Base of the frame that holds a transformer's core and three coils. Origin: centre of its underside.

- Stands on a flat sump floor. Room: 1,044 mm long; 298 mm wide up to z 95, but 260 mm between the wedges at x ±295, which stand 60 mm high; 402 mm wide above z 95.
- Core yoke: 800 mm long, 174 mm wide, underside at z 7 on a 3 mm pad. Each side needs a 10 mm liner and 2 mm play.
- Coil blocks rest at z 127: four of 180 x 105 mm centred at x ±165, y ±142.5, each located by an M10 bolt; two end blocks, 80 mm wide, cross at x ±446.
- Side plates enter between the walls and take M12 bolts at x ±456, z 56.
- Gussets, 66 mm, support the block seats at x ±110, ±220 and ±424.
- Loads: 12 kN of coil clamping; 650 kg of core and coils when lifted by the side plates.
- Oil at 100 °C.
- 300 a year.

One piece has to cradle the yoke and also offer two ledges for the coils, 127 mm above the floor. A single 4 mm sheet with four bends does both. At 300 a year, laser cutting and a press brake need no special tools, and mild steel welds readily to the gussets.

The trough is 198 mm wide inside: 174 mm of core, two 10 mm liners and 2 mm of play on each side. The ledges reach y ±185 and pass above the sump's step. The 972 mm length carries the end blocks to their outer edges.

Lifting is the hard case for the bolt holes. Clamping and weight give (12 + 6.4) / 4 = 4.6 kN a bolt, or 96 MPa on 12 x 4 mm of wall. As a beam the folded section is barely worked: 6.4 kN over 912 mm is 0.73 kN m, about 7 MPa.

The bolts sit only 10 mm from the end blocks' centre lines, so the clamping force passes almost straight into the side plates. Paint must stand hot oil.

CAD program (build123d, mm):

```python
"""Bottom clamp."""

from build123d import *

BOTH = (-1, 1)
CLEAR = {6: 6.6, 8: 9, 10: 11, 12: 13, 24: 26}
SKID_Z = 660
CHANNEL_H = 55
WALL_T = 4
FLOOR_Z = SKID_Z + CHANNEL_H
COIL_PITCH = 330
CORE_W = 174
CORE_BUILD = 70
WINDOW_H = 430
PAD_T = 3
LINER_T = 10
CORE_PLAY = 2  # each side, between liner and clamp
FRAME_T, FRAME_Z = 4, FLOOR_Z + WALL_T
CORE_Z = FRAME_Z + FRAME_T + PAD_T
MID_Z = CORE_Z + 2 * CORE_BUILD + WINDOW_H / 2
COIL_H = 400
COIL_Z = MID_Z - COIL_H / 2
FRAME_X = 486
FLANGE_Y = 185
FRAME_IN = CORE_W / 2 + LINER_T + CORE_PLAY
FRAME_Y = FRAME_IN + FRAME_T
BLOCK_H = 35
BLOCK_IN = 90
BLOCK_OUT = 195
BLOCK_Y = (BLOCK_IN + BLOCK_OUT) / 2
FLANGE_Z = COIL_Z - BLOCK_H
FRAME_BOLT_X = 456
FOOT_BOLT_H = 52


def folded(points, t, plane=Plane.XY, radius=None):
    """The section of a sheet that is folded along a centre line; the inner radius is one thickness unless given."""
    radius, line = radius or t, [Vector(p) for p in points]
    ways = [(b - a).normalized() for a, b in zip(line, line[1:])]
    sides = [Vector(-w.Y, w.X) for w in ways]
    mitres = [sides[0], *((a + b) / (1 + a.dot(b)) for a, b in zip(sides, sides[1:])), sides[-1]]
    left, right = ([p + m * (s * t / 2) for p, m in zip(line, mitres)] for s in (1, -1))
    with BuildSketch(plane) as section:
        Polygon(*right, *left[::-1], align=None)
        for k in range(1, len(line) - 1):
            inner, outer = (left[k], right[k]) if ways[k - 1].cross(ways[k]).Z > 0 else (right[k], left[k])
            fillet(section.vertices().sort_by_distance(inner)[0], radius)
            fillet(section.vertices().sort_by_distance(outer)[0], radius + t)
    return section.sketch


t, y, z = FRAME_T / 2, FRAME_Y - FRAME_T / 2, FLANGE_Z - FRAME_Z - FRAME_T / 2
with BuildPart() as clamp:
    extrude(folded([(-FLANGE_Y, z), (-y, z), (-y, t), (y, t), (y, z), (FLANGE_Y, z)], FRAME_T, Plane.YZ), FRAME_X, both=True)
    with Locations(*[Plane.XZ * Pos(s * FRAME_BOLT_X, FRAME_T + FOOT_BOLT_H) for s in BOTH]):
        Hole(CLEAR[12] / 2)
    with GridLocations(COIL_PITCH, 2 * BLOCK_Y, 2, 2):
        Hole(CLEAR[10] / 2)

result = clamp.part
```
